A robot gripper picks up machine vises by a key on each side. This part joins one jaw to one key. The datum is the middle of the jaw's flat underside; "out" is away from the vise.

- The jaw reaches 34 mm out and in. It has two M8 threads, one 17 mm in and one 3 mm out, for screws from below.
- The key is 22 mm wide and 38 mm high. Its back stands upright, 22 mm out, with its middle 148 mm down. Two M6 screws, 9 mm above and below that middle, hold it.
- The jaw presses with 1,050 N, and 1,500 N at peak, through the key.
- With a 50 kg vise on its side, each key also carries 245 N sideways.
- The key must stay square to its pocket under load.
- Coolant and chips; 2,000 a year, two per gripper.

Stiffness matters more than strength, because a key that tilts jams in its pocket. The shape lies in one plane, so I laser-cut it from 25.4 mm S355 plate, with 2 mm left on the foot's top and on the key's seat. A laser-cut edge can lean by 0.3 mm or more across plate this thick, which would tilt the key by some 0.7°, so I mill these two faces to size, square to the plate's sides and to each other. Then I drill, tap and blacken it. The plate is a little wider than the key.

The leg is about 44 mm deep near its root and tapers to the tip, as the moment does. At 1,500 N the root sees about 20 MPa, and at 1,050 N the leg bends by some 0.02 mm. A 10 mm radius eases the inner corner.

The foot is 30 mm thick. Grip force pries it off the jaw's inner side, so it reaches 27 mm inward, past the farther screw. That screw sees about 4.6 kN at the peak, well below an M8's preload. The two 9 mm holes stand only 20 mm apart, so they would let the finger turn on the jaw by up to 2.9°. I set its side with a square from the jaw's outer face before I tighten the screws.

The outer edge is rounded with large radii. The M6 threads are 15 mm deep in about 32 mm of steel.

The part in build123d (millimetres):

```python
"""Finger.

x points out and y up. The plate lies from z = 0 to 25.4, so the brief's datum is at (0, 0, 12.7).
The face of FINGER_SCREWS is in the gripper's coordinates, and isn't used here."""

import math
from typing import NamedTuple
from build123d import *

LEAD = 0.5  # lead-in chamfer
RAMP, RAMP_ANGLE = 3, 20  # the lead-in that an O-ring slides over
RAMP_RISE = RAMP * math.tan(math.radians(RAMP_ANGLE))
PITCH = {3: 0.5, 4: 0.7, 5: 0.8, 6: 1, 8: 1.25, 10: 1.5, 12: 1.75, 16: 2, 20: 2.5, 24: 3}
CLEAR = {3: 3.4, 4: 4.5, 5: 5.5, 6: 6.6, 8: 9, 10: 11, 12: 13.5, 16: 17.5, 20: 24}
CAP_HEAD = {3: (5.5, 2.5), 4: (7, 3), 5: (8.5, 4), 6: (10, 5), 8: (13, 6), 10: (16, 8), 12: (18, 10), 16: (24, 14), 20: (30, 17)}  # ISO 4762
WASHERS = {10: (10.5, 20, 2), 12: (13, 24, 2.5), 20: (21, 37, 3)}  # ISO 7089
WAY = {"+X": (1, 0, 0), "-X": (-1, 0, 0), "+Y": (0, 1, 0), "-Y": (0, -1, 0), "+Z": (0, 0, 1), "-Z": (0, 0, -1)}


def facing(way, x=0, y=0, z=0):
    """The plane through a point that looks one way; its own x is the link's x, or its z where it looks along x."""
    return Plane((x, y, z), x_dir=WAY["+Z" if "X" in way else "+X"], z_dir=WAY[way])


class Seat(NamedTuple):
    """A machined round face or bore, from its floor outward.

    kind: "face", "fit", "way" (bored to let a gear pass), "back" (cut from behind a flange) or "groove". ramp: an O-ring enters this fit."""
    floor: Plane
    d: float
    depth: float
    kind: str = "face"
    inner: float = 0
    ramp: bool = False


class Holes(NamedTuple):
    """Like holes, from a face inward. kind: "drill", "ream", "tap" or "flat" (a counterbore)."""
    face: Plane
    spots: list
    d: float
    depth: float
    kind: str = "drill"
    through: bool = True
    fine: float = 0

    def pitch(self):
        return self.fine or PITCH[self.d]


class Screws(NamedTuple):
    """Like screws. face: that of the tapped piece; grip: what they clamp, with any washer; wall: where the thread runs right through; fine: its pitch."""
    face: Plane
    spots: list
    d: int
    length: int
    grip: float
    wall: float = 0
    fine: float = 0
    washer: bool = False

    def clamped(self):
        return self.grip - (WASHERS[self.d][2] if self.washer else 0)

    def tapped(self):
        return Holes(self.face, self.spots, self.d, self.wall or math.ceil(self.length - self.grip + 1.5 * PITCH[self.d]), "tap", bool(self.wall), self.fine)

    def passed(self):
        return Holes(self.face.offset(self.clamped()), self.spots, CLEAR[self.d], self.clamped())

    def sunk(self, depth, d=0):
        return Holes(self.face.offset(self.clamped() + depth), self.spots, d or CAP_HEAD[self.d][0] + 1.5, depth, "flat", False)

    def seen_from(self, place):
        """The same screws in the coordinates of a piece that lies at place."""
        return self.moved(place.inverse())

    def moved(self, place):
        return self._replace(face=Plane(place * self.face.location))


BEAM_FOOT = -165
RAIL_HEIGHT = 30
JAW_T = 20
JAW_TOP = BEAM_FOOT - RAIL_HEIGHT
FINGER_T = 25.4
FINGER = [(-27, 0), (67, 0, 45), (66, -95, 100), (50, -167, 5), (22, -167, 3), (22, -30, 10), (-27, -30)]  # from the jaw's middle and underside
FINGER_SCREWS = Screws(facing("-Z", z=JAW_TOP - JAW_T), [(0, 17), (0, -3)], 8, 45, 30)
PAD_Z = -148
PAD_T = 14


def outline(corners, plane=Plane.XY):
    """A sketch through corners (u, v) or (u, v, radius)."""
    with BuildSketch(plane) as sketch:
        Polygon(*[corner[:2] for corner in corners], align=None)
        for u, v, *radius in corners:
            if any(radius):
                fillet(sketch.vertices().sort_by_distance((u, v, 0))[0], radius[0])
    return sketch.sketch


def circles(d, spots=((0, 0),), plane=Plane.XY):
    with BuildSketch(plane) as sketch:
        with Locations(*spots):
            Circle(d / 2)
    return sketch.sketch


def pad(corners, start, end, plane=Plane.XY, draft=0, mode=Mode.ADD):
    return extrude(outline(corners, plane.offset(start)), end - start, dir=plane.z_dir, taper=draft, mode=mode)


def rod(d, start, end, plane=Plane.XY, spots=((0, 0),), mode=Mode.ADD):
    return extrude(circles(d, spots, plane.offset(start)), end - start, dir=plane.z_dir, mode=mode)


def turn(rows, plane=Plane.XY, mode=Mode.ADD):
    """Revolves a half section of rows (diameter, z) or (diameter, z, radius) about the plane's normal."""
    section = outline([(d / 2, *rest) for d, *rest in rows], Plane(plane.origin, plane.x_dir, -plane.y_dir))
    return revolve(section, Axis(plane.origin, plane.z_dir), mode=mode)


def machine(cuts):
    """Cuts seats and holes."""
    for cut in cuts:
        if isinstance(cut, Seat):
            length, rise = (RAMP, RAMP_RISE) if cut.ramp else (LEAD, LEAD)
            mouth = [(cut.d, cut.depth - length), (cut.d + 2 * rise, cut.depth)] if cut.kind == "fit" else [(cut.d, cut.depth)]
            turn([(cut.inner, 0), (cut.d, 0), *mouth, (cut.inner, cut.depth)], cut.floor, Mode.SUBTRACT)
        else:
            rod(cut.d, -cut.depth, 0, cut.face, cut.spots, Mode.SUBTRACT)
            if cut.kind == "tap" and not cut.through:
                rod(cut.d - cut.pitch(), -cut.depth - 1.5 * cut.pitch(), -cut.depth, cut.face, cut.spots, Mode.SUBTRACT)


PAD_SCREWS = Screws(facing("-X", FINGER[4][0], PAD_Z, FINGER_T / 2), [(0, 9), (0, -9)], 6, 20, PAD_T - 7)
FINGER_CUTS = [Holes(facing("+Y", z=FINGER_T / 2), [(-v, 0) for _, v in FINGER_SCREWS.spots], CLEAR[8], FINGER_SCREWS.grip), PAD_SCREWS.tapped()]
corners = FINGER
thickness = FINGER_T
cuts = FINGER_CUTS
windows = ()

with BuildPart() as piece:
    pad(corners, 0, thickness)
    for window in windows:
        pad(window, 0, thickness, mode=Mode.SUBTRACT)
    machine(cuts)

result = piece.part
```
